This rib ends the right wing stub of a foam drone and is the face against which the removable wing sits, 10 mm outboard of the foam. The wing's root is 301 mm long and 40 thick, flat below. Measured aft from its leading edge and up from its underside, two carbon joiners of 9.9 mm pass through at 34 and 171 mm, both 10 mm up; they must be held fast, yet be released from above. A connector sits at 131 mm, 17 mm up: flange 49 x 11, body 28 x 11, screws 40 apart, flange front 4 mm inside the face, with 0.9 mm of float each way. Behind it, and centred on it, the foam has an opening of 50 x 16 mm through to the fuselage's inside. The wing's catch, 20 mm wide and centred at 86 mm, hooks in from the top, 2.1 mm inside the face and 0.9 mm deep. Lift through the joiners reaches 76 N. Outdoor use; 500 a year.

Clamps, connector seat and catch all have to keep their places relative to each other, so they belong in one moulding. I use nylon with 30 % glass for stiffness round the joiners, with a 2 mm face and a hollow back that is glued to the foam.

Each joiner runs in a sleeve with a wall of about 2 mm, slit 1.5 mm wide on one side. An M3 screw 9 mm behind the joiner draws the slit shut against a nut trapped in the lower jaw. Its head lies in a counterbore in the top surface, where a key reaches it with the wing on. Side cores form the counterbores, and the screw holes below them are drilled after moulding.

The connector's recess is 0.9 mm larger than its flange at each end and 1 mm larger above and below, and opens to the face so that the connector can be changed from there. The window in its floor is 12.8 mm high, which gives the 11 mm body its 0.9 mm of float up and down; a height of 12.6 mm would leave only 0.8, 0.1 short. The recess is 13 mm high so that the window's edges stay within its floor. Behind the 2 mm face, a 21 mm wide notch in the top takes the catch. Two windows save weight.

The part in CadQuery (millimetres):

```python
"""Right fuselage rib, in the aircraft's frame: nose to +x, left wing to +y, z up. The root's leading edge lies at x = -9 and its underside at z = 98.
It is built as the left rib, with its face at y = 103, and mirrored at the end."""

import math
import cadquery as cq

DRAFT = 1  # degrees, on moulded walls
WING_Z = 98
CREST_X = -100
STUB_Y, JOINT_Y, ROOT_Y = 93, 103, 105.5
WING = (-9, -310, 40)  # the root's leading edge, trailing edge and thickness
TRAILING_T = 3
INCIDENCE = 0.035  # rise of the chord line toward the nose
CHIN = 0.5  # the flat underside begins so many thicknesses behind the leading edge
SPAR_Z = 108
PINCH_X, PINCH_OFFSET = (-52, -189), 9  # the clamp screws in the root ribs, and how far each stands behind its joiner
SPARS = [x + PINCH_OFFSET for x in PINCH_X]
JOINER_D = 9.9
RIB_WALL, RIB_VENT_X = 2, -27
PINCH_Z, PINCH_SLIT, PINCH_JAW, PINCH_NUT_Z = 125.5, 1.5, 101, 103.4  # seat of those screws; the clamp's slit, its jaw's underside and its nut's seat
PLUG_X = -140
PLUG_Z = 115
PLUG = (28, 11)
PLUG_SCREWS = 40
FLANGE_T = 2
FLOAT = 0.9
SOCKET_Y = JOINT_Y - 4  # front of the root socket's flange
CATCH_X = -95
CATCH_W = 20
PILOT_HOLE = 1.7


def box(x0, x1, y0, y1):
    return [(x0, y0), (x1, y0), (x1, y1), (x0, y1)]


def centred(length, width, x=0, y=0):
    return box(x - length / 2, x + length / 2, y - width / 2, y + width / 2)


def inset(points, d):
    """The polygon with each side moved inward by d."""
    pairs = list(zip(points, points[1:] + points[:1]))
    hand = math.copysign(1, sum(a[0] * b[1] - b[0] * a[1] for a, b in pairs))
    inward = [cq.Vector(a[1] - b[1], b[0] - a[0], 0).normalized() * hand for a, b in pairs]
    moves = [(m + n) * (d / (1 + m.dot(n))) for m, n in zip(inward[-1:] + inward, inward)]
    return [(u + move.x, v + move.y) for (u, v), move in zip(points, moves)]


def across(points, ys, widest=0, draft=DRAFT, r=0):
    """A prism along y, from a side view, whose walls lean in from `widest`; a negative draft leans them out."""
    slope = math.tan(math.radians(draft))
    wires = []
    for y in ys:
        corners = inset(points, slope * abs(y - widest))
        wire = cq.Wire.makePolygon([cq.Vector(x, y, z) for x, z in corners], close=True)
        wires.append(wire.fillet2D(r, wire.Vertices()) if r else wire)
    return cq.Workplane(obj=cq.Solid.makeLoft(wires, True))


def pin(d, start, end, draft=0):
    """A round pin that narrows by its draft toward the end."""
    start = cq.Vector(*start)
    way = cq.Vector(*end) - start
    length = way.Length
    if draft:
        solid = cq.Solid.makeCone(d / 2, d / 2 - length * math.tan(math.radians(draft)), length, start, way)
    else:
        solid = cq.Solid.makeCylinder(d / 2, length, start, way)
    return cq.Workplane(obj=solid)


def back(crest, end, steps=5):
    """Points of an aerofoil's back, from its crest to the trailing edge."""
    return [(crest[0] + (end[0] - crest[0]) * k / steps, crest[1] + (end[1] - crest[1]) * (k / steps) ** 1.75) for k in range(steps + 1)]


def nose_curve(nose, end, y):
    """A quarter ellipse between the leading edge and the crest or the chin."""
    angles = (0, 90) if end[1] > nose[1] else (-90, 0)
    return cq.Edge.makeEllipse(nose[0] - end[0], abs(end[1] - nose[1]), cq.Vector(end[0], y, nose[1]), cq.Vector(0, -1, 0), cq.Vector(1, 0, 0), *angles)


def chord_z(x):
    return WING_Z + TRAILING_T / 2 + (x - WING[1]) * INCIDENCE


def aerofoil(y, nose, top, tail):
    """A closed wire: the nose, the back through the points `top`, and straight lines through `tail` to the chin."""
    top_points = [cq.Vector(x, y, z) for x, z in top]
    tail_points = [cq.Vector(x, y, z) for x, z in tail]
    return cq.Wire.assembleEdges([
        nose_curve(nose, top[0], y),
        cq.Edge.makeSpline(top_points, parameters=list(range(len(top_points)))),
        *(cq.Edge.makeLine(a, b) for a, b in zip(tail_points, tail_points[1:])),
        nose_curve(nose, tail[-1], y),
    ])


def wing_section(y, leading, trailing, thickness, grow=0):
    """A flat-bottomed aerofoil."""
    low = WING_Z - grow
    nose, crest, chin = (leading + grow, chord_z(leading)), (CREST_X, WING_Z + thickness + grow), (leading - CHIN * thickness, low)
    tail = [(trailing - grow, chord_z(trailing) + TRAILING_T / 2 + grow), (trailing - grow - 0.1, chord_z(trailing)), (trailing - grow, low), chin]
    return aerofoil(y, nose, back(crest, tail[0]), tail)


def root_slab(levels):
    """The wing's root section through (y, growth) levels."""
    return cq.Workplane(obj=cq.Solid.makeLoft([wing_section(y, *WING, grow) for y, grow in levels], True))


def rib_hollow():
    """The room behind a fuselage rib's face."""
    wires = []
    leading, trailing, thickness = WING
    for y, wall in ((STUB_Y - 1, RIB_WALL - 0.5), (JOINT_Y - RIB_WALL, RIB_WALL - 0.3)):
        nose, crest, chin = (leading - wall, chord_z(leading)), (CREST_X, WING_Z + thickness - wall), (leading - CHIN * thickness, WING_Z + wall)
        top = back(crest, (trailing + wall / 4, WING_Z + TRAILING_T - wall), 20)[:-1]
        wires.append(aerofoil(y, nose, top, [top[-1], (top[-1][0], chin[1]), chin]))
    return cq.Workplane(obj=cq.Solid.makeLoft(wires, True))


def plug_recess(face, floor):
    """A connector's flange lies here, so that it is screwed in and changed from the rib's face."""
    return across(centred(PLUG_SCREWS + 9 + 2 * FLOAT, PLUG[1] + 2 * FLOAT + 0.2, PLUG_X, PLUG_Z), (face, floor), floor, -DRAFT, 1.5)  # 0.1 a side beyond the window


def plug_tub(start, end):
    """The walls round that recess."""
    return across(centred(PLUG_SCREWS + 12.6 + 2 * FLOAT, PLUG[1] + 3.6 + 2 * FLOAT, PLUG_X, PLUG_Z), (start, end), start, r=3)


def plug_openings(floor, way):
    """The window for the connector's body and the holes for its screws, from the recess's floor on."""
    window = across(centred(PLUG[0] + 2 * FLOAT, PLUG[1] + 2 * FLOAT, PLUG_X, PLUG_Z), (floor - way, floor + 2 * way), draft=0, r=1)
    return [window, *(pin(PILOT_HOLE, (x, floor - way, PLUG_Z), (x, floor + way * PLUG_BOSS, PLUG_Z)) for x in PLUG_POSTS)]


PLUG_POSTS = [PLUG_X + side * PLUG_SCREWS / 2 for side in (1, -1)]
PINCH_Y = (STUB_Y + JOINT_Y) / 2
SOCKET_SEAT = SOCKET_Y - FLANGE_T
PLUG_BOSS = 8


def rib_cores():
    """The counterbores for the clamp screws, and the vent near the nose."""
    return [pin(6.8, (x, PINCH_Y, 160), (x, PINCH_Y, PINCH_Z), 0.6) for x in PINCH_X] + [pin(3.2, (RIB_VENT_X, PINCH_Y, 160), (RIB_VENT_X, PINCH_Y, 121), 0.6)]


def pinch_holes():
    return [pin(3.3, (x, PINCH_Y, PINCH_Z), (x, PINCH_Y, PINCH_NUT_Z - 1)) for x in PINCH_X]


def pinch_slits():
    """Each frees the lower jaw of a joiner's clamp, and leaves a channel in it for the nut."""
    top, under, floor, nut = SPAR_Z + PINCH_SLIT / 2, SPAR_Z - PINCH_SLIT / 2, PINCH_JAW - 1.2, 2.9
    slit = [(PINCH_OFFSET - 3, top), (-6.2, top), (-6.2, floor), (PINCH_OFFSET - 1, floor), (PINCH_OFFSET - 1, PINCH_JAW), (nut, PINCH_JAW), (nut, PINCH_NUT_Z), (-nut, PINCH_NUT_Z),
            (-nut, PINCH_JAW), (-4.7, PINCH_JAW), (-4.7, under), (PINCH_OFFSET - 3, under)]
    return [across([(x + u, z) for u, z in slit], (STUB_Y - 1, JOINT_Y + 0.5), STUB_Y - 1, 0.55) for x in PINCH_X]


def rib_windows():
    """They lighten a rib's face."""
    return [across(window, (JOINT_Y - RIB_WALL - 1, ROOT_Y + 1), ROOT_Y + 1, r=3) for window in (box(-106, -64, 103, 123), box(-250, -202, 103, 113))]


def joiner_bores():
    return [cq.Workplane(obj=cq.Solid.makeCone(JOINER_D / 2 + 0.18, JOINER_D / 2 + 0.07, JOINT_Y - STUB_Y + 2, cq.Vector(x, STUB_Y - 1, SPAR_Z), cq.Vector(0, 1, 0))) for x in SPARS]


def rib_notch():
    """Takes the wing catch's barb."""
    return across(centred(CATCH_W + 1, 10, CATCH_X, WING_Z + WING[2]), (STUB_Y - 1, JOINT_Y - RIB_WALL), JOINT_Y, -DRAFT)


def fuselage_rib():
    """As moulded. Each joiner lies in a slit sleeve, which a screw beside it draws shut."""
    face, top, inside = JOINT_Y - RIB_WALL + 0.5, WING_Z + WING[2], root_slab([(STUB_Y - 1, -0.5), (JOINT_Y, -0.5)])
    rib = root_slab([(STUB_Y, 0.5), (JOINT_Y, 0.3)]).cut(rib_hollow())
    for x in PINCH_X:  # sleeve, jaw and the screw's post
        post = [(-5.4, PINCH_JAW - 0.4), (5, PINCH_JAW - 0.4), (5, SPAR_Z + 2), (3.2, SPAR_Z + 4), (3.2, PINCH_Z - 3.5), (4.8, PINCH_Z - 1.5), (4.8, top), (-4.8, top), (-4.8, PINCH_Z - 1.5),
                (-3.2, PINCH_Z - 3.5), (-3.2, SPAR_Z), (-5.4, SPAR_Z)]
        rib = rib.union(pin(JOINER_D + 4.4, (x + PINCH_OFFSET, face, SPAR_Z), (x + PINCH_OFFSET, STUB_Y, SPAR_Z), DRAFT))
        rib = rib.union(across([(x + u, z) for u, z in post], (STUB_Y, face), face).intersect(inside))
    rib = rib.union(plug_tub(face, SOCKET_SEAT - 1.8))
    for x in PLUG_POSTS:
        rib = rib.union(pin(5.4, (x, SOCKET_SEAT, PLUG_Z), (x, SOCKET_SEAT - PLUG_BOSS, PLUG_Z), DRAFT))
    for tool in [plug_recess(JOINT_Y + 1, SOCKET_SEAT), *plug_openings(SOCKET_SEAT, -1), rib_notch(), *rib_windows(), *joiner_bores(), *pinch_slits(), *rib_cores()]:
        rib = rib.cut(tool)
    return rib


def make_left_fuselage_rib():
    rib = fuselage_rib()
    for hole in pinch_holes():
        rib = rib.cut(hole)
    return rib


result = make_left_fuselage_rib().mirror("XZ")
```
